A robot's upper box, 240 mm long and 70 mm high, needs a side wall that ties the base below to the deck above. Take the middle of the wall's outside face as datum. The base has M3 nuts at -100, 0 and 100 mm along, 12 mm in, with button-head screws 5.7 mm across that can be driven only from above, before the deck is on. The deck is held by M4 screws at ±70 mm, 10 mm in. End panels 1.5 mm thick finish flush at ±120 mm; each has two M4 screws, 20 mm above and below the middle and 10 mm in. The rear one has folds that start 23 mm in. The wall carries half of a 5 kg payload, and a blow on the rear panel presses its end with 92 N.

The awkward point is the base screws: they sit at the bottom of a closed wall and must be driven from the top. I give the upper flange a 7 mm hole above each, so that the 5.7 mm head and the key both pass.

The piece is 1.5 mm 5052 aluminium, laser-cut, with four edges folded inward. Its flanges and tabs are 22 mm deep, which leaves 1 mm to the rear panel's folds. The end tabs stand 1.5 mm back, so the end panels finish flush.

M4 clinch nuts go into 5.4 mm holes, two in the top flange and two in each tab; the bottom flange has plain 3.4 mm holes. The tabs are 60 mm high to spread the blow: 92 N at 19 mm from the bend gives 1.75 N m, or 78 MPa in a 60 x 1.5 mm section. The alloy yields at about 195 MPa.

CAD program (FreeCAD, mm):

```python
"""Riser."""

import math

import FreeCAD as App
import Part
from FreeCAD import Vector

THIN = 1.5  # sheet of this wall and of the end panels
FLANGE = 22  # over the outside of the bend
M3_CLEAR = 3.4
M4_CLINCH = 5.4
BASE_L = 270
BASE_W = 200
BEVEL = 15
TOP_L = BASE_L - 2 * BEVEL  # length of the upper box
BASE_SCREW_Y = 88
BASE_SCREW_X = (-100, 0, 100)
UPPER_H = 70
UPPER_SCREW_Y, UPPER_SCREW_PITCH = 90, 40
RISER_FLANGE_L, RISER_TAB_H = 226, 60
ACCESS_D = 7  # for the key, above the risers' screws
DECK_SCREW_X = 70


def polar(radius, angle):
    a = math.radians(angle)
    return Vector(radius * math.cos(a), radius * math.sin(a), 0)


def flange_section(reach, facing, t, leg=FLANGE):
    """Bend and leg of a flange that stands up from a web; its outside lies `reach` from the middle, and the inside radius is t."""

    def point(x, z):
        return polar(reach + x, facing) + Vector(0, 0, z)

    def bend_middle(radius):
        d = radius * math.sqrt(0.5)
        return point(-2 * t + d, 2 * t - d)

    edges = [
        Part.Arc(point(-2 * t, 0), bend_middle(2 * t), point(0, 2 * t)).toShape(),
        Part.LineSegment(point(0, 2 * t), point(0, leg)).toShape(),
        Part.LineSegment(point(0, leg), point(-t, leg)).toShape(),
        Part.LineSegment(point(-t, leg), point(-t, 2 * t)).toShape(),
        Part.Arc(point(-t, 2 * t), bend_middle(t), point(-2 * t, t)).toShape(),
        Part.LineSegment(point(-2 * t, t), point(-2 * t, 0)).toShape(),
    ]
    return Part.Face(Part.Wire(edges))


def flange(reach, facing, length):
    along = polar(length, facing - 90)
    return flange_section(reach, facing, THIN).translated(along * -0.5).extrude(along)


web_l = TOP_L - 6 * THIN
web_w = UPPER_H - 4 * THIN
riser = Part.makeBox(web_l, web_w, THIN, Vector(-web_l / 2, -web_w / 2, 0))
flanges = [flange(UPPER_H / 2, facing, RISER_FLANGE_L) for facing in (90, 270)]
flanges += [flange(TOP_L / 2 - THIN, facing, RISER_TAB_H) for facing in (0, 180)]
riser = riser.multiFuse(flanges).removeSplitter()

X, Y = Vector(1, 0, 0), Vector(0, 1, 0)
holes = []
z = BASE_W / 2 - BASE_SCREW_Y
for x in BASE_SCREW_X:
    holes.append(Part.makeCylinder(M3_CLEAR / 2, UPPER_H, Vector(x, -UPPER_H / 2, z), Y))
    holes.append(Part.makeCylinder(ACCESS_D / 2, UPPER_H, Vector(x, 0, z), Y))
z = BASE_W / 2 - UPPER_SCREW_Y
for x in (-DECK_SCREW_X, DECK_SCREW_X):
    holes.append(Part.makeCylinder(M4_CLINCH / 2, UPPER_H, Vector(x, 0, z), Y))
for y in (-UPPER_SCREW_PITCH / 2, UPPER_SCREW_PITCH / 2):
    holes.append(Part.makeCylinder(M4_CLINCH / 2, TOP_L, Vector(-TOP_L / 2, y, z), X))
for hole in holes:
    riser = riser.cut(hole)

result = riser.removeSplitter()
Part.show(result)
```
